Mud and grit fall onto a robot's slewing bearing and its rubber seal. Shield them from above with a part that turns with the turret.

From the slewing axis outward: the turning hub has a flat top, 170 mm across, with a 90 mm spigot standing 7 mm above it. The turret floor lies over this and must still find at least 3 mm of spigot to centre on. Twelve M8 screws on a 139 mm circle, the first at 15°, run down through floor, shield and hub. Their clamping force carries a tilting moment of about 1,100 N m, so the shield must not creep.

The fixed pedestal round the bearing is 290 mm across, and its top is 8 mm below the hub's. The shield should cover it without sticking out beyond it. Quantity: 20 a year.

The shield is squeezed between two bolted faces, which rules out plastic or rubber: they would creep and loosen the twelve screws. A flat aluminium disc keeps the joint tight.

I cut it by laser from 3 mm 5052-H32 and anodise it. Three millimetres leaves 4 mm of the hub's spigot for the turret floor, where 3 mm is asked. The 91 mm bore passes the spigot with 0.5 mm all round, as the plate itself needs no exact centring.

The outside diameter is 286 mm. The plate so overhangs the hub by 58 mm, covers the seal and the bearing, and ends 2 mm inside the pedestal's edge. The 8 mm gap under it lets it turn freely.

The screw holes are 9 mm. There are no bends or threads, so it is finished after cutting and coating.

CAD program (CadQuery, mm):

```python
"""Dust plate."""

import cadquery as cq

CLEAR = {3: 3.4, 4: 4.5, 5: 5.5, 6: 6.6, 8: 9, 10: 11}
PEDESTAL_D = 290
RING_IN = (139, 12, 15)

d, count, start = RING_IN

plate = (
    cq.Workplane("XY")
    .circle((PEDESTAL_D - 4) / 2)
    .circle(91 / 2)
    .extrude(3)
    .faces(">Z")
    .workplane(origin=(0, 0, 3))
    .polarArray(d / 2, start, 360, count)
    .hole(CLEAR[8])
)

result = plate
```
